Two small energy chains bring hoses and leads to a furnace that rises and falls by 152 mm. Their fixed ends need a holder that stands on an aluminium base plate, which may be tapped. The end links are 22.5 mm wide, and their backs lie in one vertical plane, with centres 38 mm to either side of the middle. Each has two M3 holes 8 mm apart, 147.3 mm above the plate, and the link ends 7 mm higher. The chains hang in front of this plane, and their lowest links pass 11 mm above the plate. Another wall stands 20 mm behind the plane, and its foot on the plate reaches to 2 mm behind it. Allow for 10 N of pull, to and fro, at the end links. The maker builds 60 instruments a year.

A single folded angle can reach from the base plate to both chains. I use 1.9 mm DC01 steel, cut by laser, folded and zinc-plated.

The upright is 98.5 mm wide, which backs both links to their outer edges, and 154.3 mm high, level with their tops. With 10 N at the holes its root sees 1,473 N mm / 59 mm³ = 25 MPa, and the top moves by about 1 mm. A chain tolerates that, so ribs aren't needed.

The 18 mm foot points forwards under the chains, since the other wall's foot takes up the room behind. Its two M4 holes lie 20 mm to either side of the middle. The screw heads then stand between the chains and can be reached from above. Four 3.4 mm holes take the M3 screws of the end links, with nuts behind.

The model, in build123d:

```python
"""Chain bracket. Carries the chains' fixed ends.

In the finished part z counts up from the base plate, and x backwards from the plane of the end links' backs.
y counts from the right end, as seen from the front, so the middle between the chains is at y = 49.25.
"""

from dataclasses import dataclass
from functools import cache
from build123d import *

Y = Vector(0, 1, 0)
Z = Vector(0, 0, 1)
BASE_Z = 33
BASE_T = 12.7
FLOOR = BASE_Z + BASE_T
AXIS_X = 93
SPINE_Y = 147
SPINE_T = 20
PLATE_Y = SPINE_Y + SPINE_T + 16
PLATE_Z = 264
PLATE_T = 12
LUG_T = 14
LUG_WING_T = 6
CHAIN_W = 22.5
CHAIN_H = 15
CHAIN_BORE = (16, 10.3)
CHAIN_R = 38
CHAIN_OFFSET = 38
END_L = 20
END_HOLE = 13
END_PITCH = 8
FIXED_END_Z = 180
BRACKET_SHEET = 1.9
MOVING_END_Z = PLATE_Z + LUG_T - END_L
CHAIN_FRONT = PLATE_Y + PLATE_T + LUG_WING_T
CHAIN_BACK, CHAIN_SPAN = CHAIN_FRONT + 2 * CHAIN_R + CHAIN_H, 2 * CHAIN_OFFSET + CHAIN_W
PARTITION_FLANGE = 18
CLEARANCE = {1.6: 1.8, 2: 2.4, 2.2: 2.6, 2.5: 2.9, 2.9: 3.4, 3: 3.4, 4: 4.5, 5: 5.5, 6: 6.6, 8: 9}
HEADS = {  # diameter and height
    "ISO4762": {1.6: (3, 1.6), 2: (3.8, 2), 2.5: (4.5, 2.5), 3: (5.5, 3), 4: (7, 4), 5: (8.5, 5), 6: (10, 6), 8: (13, 8)},
    "ISO7380": {3: (5.7, 1.65), 4: (7.6, 2.2)}, "ISO10642": {3: (6.72, 1.86), 4: (8.96, 2.48)}, "TAPPING": {2.2: (4.2, 1.8), 2.9: (5.5, 2.4)},
    "ISO4026": {3: (3, 0), 4: (4, 0)}}
KEYS = {1.6: 1.5, 2: 1.5, 2.2: 1.5, 2.5: 2, 2.9: 2, 3: 2.5, 4: 3, 5: 4, 6: 5, 8: 6}
DIAMOND_LANDS, DIAMOND_WAIST, DIAMOND_UNDER = {4: 0.8, 6: 1}, 0.6, 0.01  # a diamond pin's head: its lands, its width in diameters, and how far it lies under size


def facing(way, points, x_dir=None):
    """A place at each point, with its z along the way."""
    return [Location(Plane(tuple(p), x_dir=x_dir, z_dir=way)) for p in points]


def within(frame, places):
    return [frame * place for place in places]


CHAIN_BRACKET_SECTION = [(-PARTITION_FLANGE, BRACKET_SHEET), (0, BRACKET_SHEET), (0, FIXED_END_Z + END_L - FLOOR)]
CHAIN_ENDS_AT = [Pos(AXIS_X + i * CHAIN_OFFSET, y, z) * Rot(0, 0, turn) for y, z, turn in ((CHAIN_FRONT, MOVING_END_Z, 0), (CHAIN_BACK, FIXED_END_Z, 180)) for i in (-1, 1)]
CHAIN_BRACKET_AT = Pos(AXIS_X + CHAIN_SPAN / 2, CHAIN_BACK, FLOOR) * Rot(0, 0, 90)
END_FLOOR = (CHAIN_H - CHAIN_BORE[1]) / 2


@dataclass
class Screws:
    name: str
    standard: str
    d: float
    length: float
    places: list

    @property
    def names(self):
        return [f"{self.name}-{k + 1}" for k in range(len(self.places))]

    @property
    def bought(self):
        if self.standard == DIAMOND:
            return f"diamond locating pin {self.d} x {self.length}, round shank to press in, relieved head"
        return f"{self.standard} {'' if self.standard in ('TAPPING', 'ISO2338') else 'M'}{self.d}x{self.length}"

    def copies(self):
        pin = {DOWEL: make_dowel, DIAMOND: make_diamond_pin}.get(self.standard)
        shape = pin(self.d, self.length) if pin else make_screw(self.standard, self.d, self.length)
        return [place * shape for place in self.places]


CAP = "ISO4762"
SUNK = "ISO10642"
GRUB = "ISO4026"
DOWEL = "ISO2338"
DIAMOND = "diamond"
MOVING_END_SCREWS, FIXED_END_SCREWS = (
    Screws(f"{name} end screw", SUNK, 3, length, [end * place for end in ends for place in facing(Y, [(i * END_PITCH / 2, END_FLOOR, END_HOLE) for i in (-1, 1)])])
    for name, length, ends in (("Moving", 8, CHAIN_ENDS_AT[:2]), ("Fixed", 10, CHAIN_ENDS_AT[2:])))
CHAIN_BRACKET_SCREWS = Screws("Chain bracket screw", CAP, 4, 12, facing(Z, [(AXIS_X + x, CHAIN_BACK - 10, FLOOR + BRACKET_SHEET) for x in (-20, 20)]))
UP, DOWN, CUT = (Align.CENTER, Align.CENTER, Align.MIN), (Align.CENTER, Align.CENTER, Align.MAX), Mode.SUBTRACT


def disc(d, z0, z1, *places, mode=Mode.ADD):
    with Locations(*(places or [(0, 0)])), Locations((0, 0, z0)):
        Cylinder(d / 2, z1 - z0, align=UP, mode=mode)


def outline(plane, points):
    """A polygon; a point's third number rounds that corner."""
    with BuildSketch(plane) as sketch:
        Polygon(*[p[:2] for p in points], align=None)
        for p in points:
            if len(p) > 2:
                fillet(sketch.vertices().sort_by_distance((*p[:2], 0))[0], p[2])
    return sketch.sketch


def prism(plane, points, start, end, mode=Mode.ADD):
    return extrude(outline(plane.offset(start), points), end - start, dir=plane.z_dir, mode=mode)


def turned(*points, mode=Mode.ADD):
    """Revolves an outline of (diameter, z) about z; a point's third number chamfers that corner."""
    plain = [Vector(p[0] / 2, p[1]) for p in points]
    edge = []
    for k, p in enumerate(points):
        near = (plain[k - 1], plain[(k + 1) % len(plain)])
        edge += [plain[k] + (q - plain[k]).normalized() * p[2] for q in near] if len(p) > 2 else [plain[k]]
    revolve(outline(Plane.XZ, [(v.X, v.Y) for v in edge]), Axis.Z, mode=mode)


def local(places, origin):
    return within(origin.inverse(), places.places if isinstance(places, Screws) else places)


def holes_for(origin, *sets, sunk=0):
    """Clearance holes; sunk is how far a counterbore runs above the head's seat."""
    for screws in sets:
        places, head, hole = local(screws, origin), HEADS[screws.standard][screws.d][0], CLEARANCE[screws.d]
        disc(hole, -screws.length, 0, *places, mode=CUT)
        if screws.standard == SUNK:
            with Locations(*places):
                Cone(hole / 2, head / 2 + sunk, (head - hole) / 2 + sunk, align=DOWN, mode=CUT)
        elif sunk:
            disc(round(head + (0.4 if head < 4 else 0.8), 1), 0, sunk, *places, mode=CUT)


def bent(points, thickness, radius):
    """The section of a sheet whose inner face runs through the points, turning left by 90 degrees at each."""
    plain = [Vector(p) for p in points]
    ways = [(b - a).normalized() for a, b in zip(plain, plain[1:])]
    out = [Vector(w.Y, -w.X) * thickness for w in ways]
    outer = [plain[0] + out[0], *(p + a + b for p, a, b in zip(plain[1:], out, out[1:])), plain[-1] + out[-1]]
    side = lambda row, r: [(v.X, v.Y, r) if 0 < k < len(row) - 1 else (v.X, v.Y) for k, v in enumerate(row)]
    return side(outer, radius + thickness) + side(plain, radius)[::-1]


def hexagon(flats, z0, z1, mode=Mode.ADD):
    with BuildSketch(Plane.XY.offset(z0)) as sketch:
        RegularPolygon(flats / 2, 6, major_radius=False)
    extrude(sketch.sketch, z1 - z0, mode=mode)


@cache
def make_screw(standard, d, length):
    head, height = HEADS[standard][d]
    tip = [(0, -length), (d, -length, 0.12 * d)]
    with BuildPart() as screw:
        if standard == SUNK:
            turned(*tip, (d, (d - head) / 2), (head, 0), (0, 0))
        elif standard == GRUB:
            turned(*tip, (d, 0), (0, 0))
        elif standard == CAP:
            turned(*tip, (d, 0), (head, 0), (head, height, 0.1 * d), (0, height))
        else:
            turned(*tip, (d, 0), (head, 0), (head, height / 4), (0.8 * head, 0.75 * height), (0.5 * head, height), (0, height))
        top = 0 if standard in (SUNK, GRUB) else height
        hexagon(KEYS[d] if standard == CAP else d / 2 + 0.2, top - 0.45 * d, top, mode=CUT)
    return screw.part


@cache
def make_dowel(d, length):
    with BuildPart() as dowel:
        turned((0, 0), (d, 0, 0.1 * d), (d, length, 0.1 * d), (0, length))
    return dowel.part


@cache
def make_diamond_pin(d, length):
    """Its lower half is pressed in; the head touches its bore by two lands, on the y axis."""
    neck, head, land, waist = length / 2 - 0.5, d - DIAMOND_UNDER, DIAMOND_LANDS[d] / 2, DIAMOND_WAIST * d / 2
    with BuildPart() as pin:
        turned((0, neck), (head, neck), (head, length, 0.1 * d), (0, length))
        prism(Plane.XY, [(waist, 0), (land, d / 2), (-land, d / 2), (-waist, 0), (-land, -d / 2), (land, -d / 2)], neck, length, mode=Mode.INTERSECT)
        turned((0, 0), (d, 0, 0.1 * d), (d, neck), (0, neck))
    return pin.part


with BuildPart() as bracket:
    prism(Plane.XZ, bent(CHAIN_BRACKET_SECTION, BRACKET_SHEET, BRACKET_SHEET), -CHAIN_SPAN, 0)
    holes_for(CHAIN_BRACKET_AT, CHAIN_BRACKET_SCREWS)
    disc(CLEARANCE[3], -FIXED_END_SCREWS.length, 0, *local(FIXED_END_SCREWS, CHAIN_BRACKET_AT), mode=CUT)

result = bracket.part
```
